Each of two work tables on a bench machine rides on a carriage (600 a year) that links guide blocks under a fixed cover to the table over it, at 800 mm/s and with 10 kg of work plus 52 N of thrust, at worst all on one side. From the deck's top and the carriage's middle, four blocks 27 mm wide end 12 up, centred 30.5 along and 25.5 across, with M3 threads 15 × 20 apart; the table's underside is 29 up, with M4 screws 30 along and 64.5 across. The cover is 112 wide, its skirts end 14 up, its roof's underside is 23.5 up, and the screw ports inside it come to 48.6 from the middle, from 17.6 up; pulleys within 11.5 of the middle reach 15.1 up, and a belt clamp 21 long, from −1.3 to 19 across, ends 16.2 up, with M3 threads 7 along and 3 across and a wedge screw at 12.7. End buffers 16 mm across meet it 47 across and 8.5 up.

The load has to get from inside the cover to the outside without a slot in its roof. So the section runs outward under the skirts and rises beside them. Its legs are 7 mm thick, with 3 mm of air over the deck and 4 mm under the skirts. The shape is constant, so it is extruded in 6063-T6 and sawn to 96 mm.

With all 98 + 52 = 150 N on one riser, 17 mm outside the leg's root, the leg sees 150 × 17 / (96 × 7² / 6) = 3.25 MPa.

A channel in the middle clears the pulleys, and a pocket takes the belt clamp. The blocks' seat is milled 1 mm deep. Its shoulder locates the blocks of one rail, while the other side has 0.3 mm of freedom, so the rails don't fight each other. The riser tops are milled parallel to that seat.

CAD program (build123d, mm):

```python
"""Y carriage. x runs along the rails and y across them; z = 0 is the rails' seats, 1 mm under the deck's top."""

from collections import namedtuple
from build123d import *

SEAT_DEEP = 1
RAIL_V = 25.5
BLOCK_TOP = 13
BLOCK_W = 27
BLOCK_ACROSS = 20
SHORT_BLOCK = (34.7, 15)
BLOCK_U = 30.5
BELT_PITCH = 3
CHANNEL_V, CHANNEL_S = 12.3, 17.2  # the carriages pass over the pulleys
CARRIAGE_L, INNER_SEAT_S, OUTER_SEAT_S, ANCHOR_SEAT_S = 96, 18, 16, 20  # where the screws' heads bear
SWITCH_V = -0.5
ANCHOR_TEETH = 7
ANCHOR_SCREW_U = 7
ANCHOR_SCREW_V = 3
FIN_T = 1.5
ANCHOR_L = ANCHOR_TEETH * BELT_PITCH
ANCHOR_V0 = SWITCH_V - FIN_T / 2
ANCHOR_V1 = 19
WEDGE_SCREW_V = 12.7
Y_RISER_V, Y_RISER_T, Y_LEG_S, Y_LEG_T, TABLE_S = 69, 9, 4, 7, 30
TABLE_SCREW_U = 30
UP = (0, 0, 1)
DOWN = (0, 0, -1)
RIGHT = (1, 0, 0)
BACK = (0, 1, 0)
PITCH = {3: 0.5, 4: 0.7, 5: 0.8, 6: 1}
CLEARANCE = {3: 3.4, 4: 4.5, 5: 5.5, 6: 6.6}
COUNTERBORE = {3: 6, 4: 8, 5: 9.5}
COUNTERSINK = {3: 6.72, 4: 8.96}  # ISO 10642
DRILL_POINT = 0.3  # a 118 degree drill's tip, in diameters
Holes = namedtuple("Holes", "kind way points d depth through head sink short", defaults=(True, None, 0, False))  # way: out of the face they start in
Pocket = namedtuple("Pocket", "place w h r depth through", defaults=(True,))  # a rounded rectangle, down from its place


def tapped(m, way, points, depth, through=False, short=False):
    return Holes("tap", way, points, m, depth, through, short=short)


def clear(m, way, points, depth, head=0, sunk=False):
    return Holes("drill", way, points, CLEARANCE[m], depth, True, (COUNTERBORE[m], head) if head else None, COUNTERSINK[m] if sunk else 0)


def drilled(d, way, points, depth, through=True):
    return Holes("drill", way, points, d, depth, through)


def core_depth(holes):
    """A blind thread's core hole runs on under the tap; a short one, close under a face, only as far as the tap needs."""
    return holes.depth + (1.5 if holes.short else 2) * PITCH[holes.d]


def facing(point, way, along=None):
    """A place whose z points along way."""
    return Plane(point, x_dir=along or (BACK if abs(way[0]) > 0.9 else RIGHT), z_dir=way).location


def grid(xs, ys, zs):
    return [(x, y, z) for x in xs for y in ys for z in zs]


def pair(size, about=0):
    return (about - size, about + size)


def shape(corners):
    """A sketch through corners (a, b) or (a, b, radius)."""
    with BuildSketch() as flat:
        with BuildLine():
            Polyline(*[c[:2] for c in corners], close=True)
        make_face()
        for radius in {c[2] for c in corners if len(c) > 2 and c[2]}:
            spots = [Vector(c[:2]) for c in corners if c[2:] == (radius,)]
            fillet([v for v in flat.vertices() if any((Vector(v) - s).length < 1e-6 for s in spots)], radius)
    return flat.sketch


def symmetric(half):
    return [*half, *[(-c[0], *c[1:]) for c in half[::-1]]]


def prism(sketch, plane, length, mode=Mode.ADD):
    extrude(plane * sketch, amount=length, dir=plane.z_dir, mode=mode)


def turned(corners):
    """A solid of revolution about z from corners (r, z)."""
    with BuildPart() as body:
        revolve(Plane.XZ * shape(corners), Axis.Z)
    return body.part


def drill(*patterns, pointed=False):
    for h in patterns:
        r = h.d / 2
        if h.head:
            mouth = [(h.head[0] / 2, 0), (h.head[0] / 2, -h.head[1]), (r, -h.head[1])]
        else:
            mouth = [(h.sink / 2, 0), (r, r - h.sink / 2)] if h.sink else [(r, 0)]
        end = [(r, -h.depth)]
        if h.kind == "tap" and not h.through:
            end += [((h.d - PITCH[h.d]) / 2, -h.depth), ((h.d - PITCH[h.d]) / 2, -core_depth(h))]
        if h.kind == "ream" and not h.through:
            end += [(r - 0.1, -h.depth)]
        tip = DRILL_POINT * 2 * end[-1][0] * (pointed or h.kind == "ream" and not h.through)
        cutter = turned([(0, 0), *mouth, *end, (0, end[-1][1] - tip)])
        with Locations(*[facing(p, h.way) for p in h.points]):
            add(cutter, mode=Mode.SUBTRACT)


def rounded(w, h, r):
    with BuildSketch() as flat:
        if w == h == 2 * r:
            Circle(r)
        elif min(w, h) <= 2 * r:
            SlotOverall(max(w, h), min(w, h), rotation=90 * (h > w))
        else:
            RectangleRounded(w, h, r) if r else Rectangle(w, h)
    return flat.sketch


def sink(*pockets):
    for p in pockets:
        prism(rounded(p.w, p.h, p.r), Plane(p.place), -p.depth, Mode.SUBTRACT)


BLOCK_HOLES_U = [u + du for u in pair(BLOCK_U) for du in pair(SHORT_BLOCK[1] / 2)]
CARRIAGE_UNDER, FREE_SIDE = BLOCK_TOP - SEAT_DEEP, 0.3
CARRIAGE_FLOOR = [(CHANNEL_V, CHANNEL_S, 0.5), (CHANNEL_V, CARRIAGE_UNDER)]
CARRIAGE_SEAT = Pocket(facing((0, FREE_SIDE / 2, CARRIAGE_UNDER), DOWN), CARRIAGE_L + 14, 2 * RAIL_V + BLOCK_W + FREE_SIDE, 0, SEAT_DEEP, False)  # one rail's blocks bear on its shoulder, the others find their rail
ANCHOR_ROOM = Pocket(facing((0, (ANCHOR_V0 + ANCHOR_V1) / 2, BLOCK_TOP), DOWN), ANCHOR_L + 3, ANCHOR_V1 - ANCHOR_V0 + 6, 3, CHANNEL_S - BLOCK_TOP, False)


def carriage_holes(inner_top, outer_top):
    seat = lambda top, s, under, points: clear(3, UP, [(u, v, top) for u, v in points], top - under, top - s)
    return {
        "inner": seat(inner_top, INNER_SEAT_S, BLOCK_TOP, [(u, v) for u in BLOCK_HOLES_U for v in pair(RAIL_V - BLOCK_ACROSS / 2)]),
        "outer": seat(outer_top, OUTER_SEAT_S, BLOCK_TOP, [(u, v) for u in BLOCK_HOLES_U for v in pair(RAIL_V + BLOCK_ACROSS / 2)]),
        "anchor": seat(inner_top, ANCHOR_SEAT_S, CHANNEL_S, [(u, ANCHOR_SCREW_V) for u in pair(ANCHOR_SCREW_U)]),
        "wedge": drilled(6.5, UP, [(0, WEDGE_SCREW_V, inner_top)], inner_top - CHANNEL_S),
    }


Y_PLATE_S = 22.5
Y_RISER_MID = Y_RISER_V - Y_RISER_T / 2
Y_CARRIAGE_HOLES = {**carriage_holes(Y_PLATE_S, Y_PLATE_S), "table": tapped(4, UP, grid(pair(TABLE_SCREW_U), pair(Y_RISER_MID), [TABLE_S]), 10)}


def y_carriage_section(stock=0):
    """Its legs pass under the cover's skirts and rise outside them."""
    inner, leg, top = Y_RISER_V - Y_RISER_T, Y_LEG_S + Y_LEG_T, TABLE_S + stock
    return shape(symmetric([*CARRIAGE_FLOOR, (41, CARRIAGE_UNDER, 1), (41, Y_LEG_S, 3), (Y_RISER_V, Y_LEG_S, 1), (Y_RISER_V, top), (inner, top), (inner, leg, 1), (47.5, leg, 1), (47.5, Y_PLATE_S, 2)]))


with BuildPart() as carriage:
    prism(y_carriage_section(), Plane.YZ.offset(-CARRIAGE_L / 2), CARRIAGE_L)
    sink(CARRIAGE_SEAT, ANCHOR_ROOM)
    drill(*Y_CARRIAGE_HOLES.values())

result = carriage.part
```
